- Carries one side of a server chassis on a rack slide and comes off with it.
- Datum (closed, mm): x forward from the front post, y outboard from the chassis, z from mid-height.
- Chassis studs on z 0 at x −60, −190, −340, −472: heads 7, 1 high, necks 4. M4 screw at x −25.
- 2 mm balls at y 1.8, z ±13.77, in a cage that it must find when fed in from the front.
- Rear stop: x −554.25.
- Rivets, 2.5 mm, at (x, z): (−443.5, ±6), (−233.6, ±6), (−539.5, −9), (−298.8, 9).
- A spring's tip dips through at x −294 to −288, z ±4.
- After 7.5 mm of pull it must drag a hook at x −502.5, z −5.4 to −3.4, whose underside is at y 2.4, or 2.5 when pushed outboard. Returning, it must slip under that hook.
- Load: 172 N down, 125 N lengthwise.
- 50,000 a year, indoors.

The web lies flat on the chassis, 1 mm thick, and its edges turn outboard into a raceway for each ball row. S355 strip, pierced flat, roll-formed and zinc plated, gives that section along all 556 mm. Only the two rivet holes at z −9 and 9 are pierced and countersunk after rolling: their countersinks end less than 0.1 mm from the bends, which would pull them out of round.

Each stud gets a keyhole: 7.5 mm for the head, then an 8 mm run into a 4.2 mm slot. The narrow end faces forward, so pulling the chassis seats the studs. The rear corners are cut back at 45° to find the cage.

The hook calls for something solid when pulled and soft when returning. I slit a tab, 3.5 mm wide and 24.5 mm long, and raise its tip 2.1 mm, to y 3.1. Its blunt end pushes the hook. Coming back, it ducks 0.6 mm under the hook and springs up behind. The length keeps that elastic: 1.5 × 210,000 × 1 × 0.6 / 24.5² = 315 MPa. It is pressed up once the member is in place.

The model, in OpenSCAD:

```openscad
/* Inner member. Hangs on four studs of the chassis. Its rear corners are cut back to find the cage, and a tab drags the slide's middle member out by a hook.

The tab is a ramp: fed in from the front, it ducks under the hook and springs up behind it. */

$fn = 96;
eps = 0.01;

INNER_TRAVEL = 270;
HEIGHT = 38;
OUTER_T = 1.2;
MIDDLE_X = 2;
MIDDLE_L = 560;
MIDDLE_T = 1;
INNER_X = 2;
INNER_T = 1;
CORNER_BEND = 0.8;
BALL_D = 2;
BALL_PLAY = 0.01;
RACE_R = 1.03;
INNER_LIP = 45;
SEAT = BALL_D / 2 + BALL_PLAY;
OUTER_BALL_Z = HEIGHT / 2 - OUTER_T - SEAT;
INNER_BALL_Z = OUTER_BALL_Z - 2 * SEAT - MIDDLE_T;
SLIT = 1.5;
CORNER_R = 0.6;
END_PLAY = 0.5;
MIDDLE_TAB_L = 4.75;
FRONT_BLOCK_X = -10;
BLOCK_D = 6.5;
BLOCK_WINDOW = 7.3;
MIDDLE_TAB_X = MIDDLE_X - MIDDLE_L + MIDDLE_TAB_L;
INNER_L = INNER_X - MIDDLE_TAB_X + MIDDLE_T;
// for studs with heads of 7, 1 high
KEYHOLES = [-472, -340, -190, -60];
KEY_D = 7.5;
KEY_W = 4.2;
KEY_L = 8;
SCREW_X = -25;
SCREW_D = 4.5;  // clearance for an ISO metric M4 screw with a wafer head 1 high
LEAF_ROOT = 12;
LANE_Z = 6;
STUD_LEAF_X = -449.5;
RELEASE_L = 40;
RELEASE_HEEL = 48;
RELEASE_TIP = 6;
RELEASE_TIP_W = 8;
RELEASE_X = FRONT_BLOCK_X - INNER_TRAVEL + RELEASE_L + (BLOCK_WINDOW - BLOCK_D) / 2;
ROOT_REAR = 6;
STEM_L = 9;
CREST_L = 3.8;
STEM_X = FRONT_BLOCK_X - ROOT_REAR;
PAWL_X = -526;
FOOT_X = -13.5;
PAWL_HOOK = 23.5;
DRAG_TAB_Z = -5.65;
DRAG_TAB_W = 3.5;
DRAG_TAB_L = 24.5;
DRAG_TAB_RISE = 2.1;
LOST_MOTION = 7.5;
TRIP_Z = 9;
DRAG_TAB_X = PAWL_X + PAWL_HOOK - LOST_MOTION - DRAG_TAB_L;
TRIP_PINS = [[PAWL_X + FOOT_X, -TRIP_Z], [STEM_X - STEM_L - CREST_L - INNER_TRAVEL, TRIP_Z]];
SMALL_D = 2.5;
RIVET_PLAY = 0.1;
SINK_DEPTH = 0.6;
LEAF_RIVETS = [STUD_LEAF_X + LEAF_ROOT / 2, RELEASE_X + LEAF_ROOT / 2];
BRACKET_T = 1.5;

// The point at this radius and angle from a center.
function polar(center, r, angle) = center + r * [cos(angle), sin(angle)];

// The points of an arc, without its start.
function arc(center, r, from, to) =
    let (n = ceil(abs(to - from) * $fn / 360))
    [for (i = [1:n]) polar(center, r, from + (to - from) * i / n)];

function pairs(xs, z) = [for (x = xs, side = [1, -1]) [x, side * z]];

// Cuts a shape, drawn in (x, z), through the web.
module through_web() {
    translate([0, INNER_T + eps, 0])
        rotate([90, 0, 0])
            linear_extrude(INNER_T + 2 * eps)
                children();
}

// A cutter for a window in the web, with rounded corners.
module window(x0, x1, z0, z1) {
    through_web()
        offset(r = CORNER_R)
            offset(delta = -CORNER_R)
                translate([x0, z0])
                    square([x1 - x0, z1 - z0]);
}

// A tab of this flat length, bent up at its root until its tip has risen so far.
module ramp(x, t, width, length, rise, z) {
    turn = asin(rise / length);
    straight = length - 1.5 * t * turn * PI / 180;
    bend = [x, 2 * t];
    low = polar(bend, 2 * t, turn - 90);
    high = polar(bend, t, turn - 90);
    translate([0, 0, z])
        linear_extrude(width, center = true)
            polygon(concat(
                [[x - eps, 0], [x, 0]],
                arc(bend, 2 * t, -90, turn - 90),
                [polar(low, straight, turn), polar(high, straight, turn), high],
                arc(bend, t, turn - 90, -90),
                [[x - eps, t]]
            ));
}

// upper half of the channel, in (y, z)
web_z = INNER_BALL_Z - SEAT - INNER_T - CORNER_BEND;
corner = [INNER_T + CORNER_BEND, web_z];
race = [INNER_T + CORNER_BEND, INNER_BALL_Z - SEAT + RACE_R];

module half_channel() {
    polygon(concat(
        [[0, -eps], [0, web_z]],
        arc(corner, CORNER_BEND + INNER_T, 180, 90),
        arc(race, RACE_R, -90, INNER_LIP - 90),
        [polar(race, RACE_R + INNER_T, INNER_LIP - 90)],
        arc(race, RACE_R + INNER_T, INNER_LIP - 90, -90),
        arc(corner, CORNER_BEND, 90, 180),
        [[INNER_T, -eps]]
    ));
}

module channel() {
    translate([INNER_X - INNER_L, 0, 0])
        rotate([90, 0, 90])
            linear_extrude(INNER_L) {
                half_channel();
                mirror([0, 1]) half_channel();
            }
}

module keyhole() {
    hull()
        for (x = [-KEY_L, 0])
            translate([x, 0]) circle(d = KEY_W);
    translate([-KEY_L, 0]) circle(d = KEY_D);
}

// A cutter for a rivet hole, countersunk from the back of the web.
module rivet_hole() {
    r = (SMALL_D + RIVET_PLAY) / 2;
    rotate([-90, 0, 0])
        rotate_extrude()
            polygon([
                [0, -eps],
                [r + SINK_DEPTH + eps, -eps],
                [r, SINK_DEPTH],
                [r, BRACKET_T],
                [0, BRACKET_T]
            ]);
}

heel = RELEASE_X - RELEASE_HEEL;
drag_half = DRAG_TAB_W / 2 + SLIT;

module member() {
    difference() {
        channel();

        // keyholes and screw hole
        through_web() {
            for (x = KEYHOLES)
                translate([x, 0]) keyhole();
            translate([SCREW_X, 0]) circle(d = SCREW_D);
        }

        // for the release leaf's tip
        window(heel - RELEASE_TIP - SLIT, heel, -RELEASE_TIP_W / 2 - END_PLAY, RELEASE_TIP_W / 2 + END_PLAY);

        window(DRAG_TAB_X, DRAG_TAB_X + DRAG_TAB_L + SLIT, DRAG_TAB_Z - drag_half, DRAG_TAB_Z + drag_half);

        // rear corners
        for (side = [1, -1])
            translate([INNER_X - INNER_L, INNER_T / 2, side * web_z])
                rotate([0, acos(side / sqrt(3)), 135])
                    translate([-10, -10, 0])
                        cube([20, 20, 10]);

        // holes for rivets that lie flush in the web
        for (p = concat(pairs(LEAF_RIVETS, LANE_Z), TRIP_PINS))
            translate([p[0], 0, p[1]]) rivet_hole();
    }
}

union() {
    member();
    ramp(DRAG_TAB_X, INNER_T, DRAG_TAB_W, DRAG_TAB_L, DRAG_TAB_RISE, DRAG_TAB_Z);
}
```
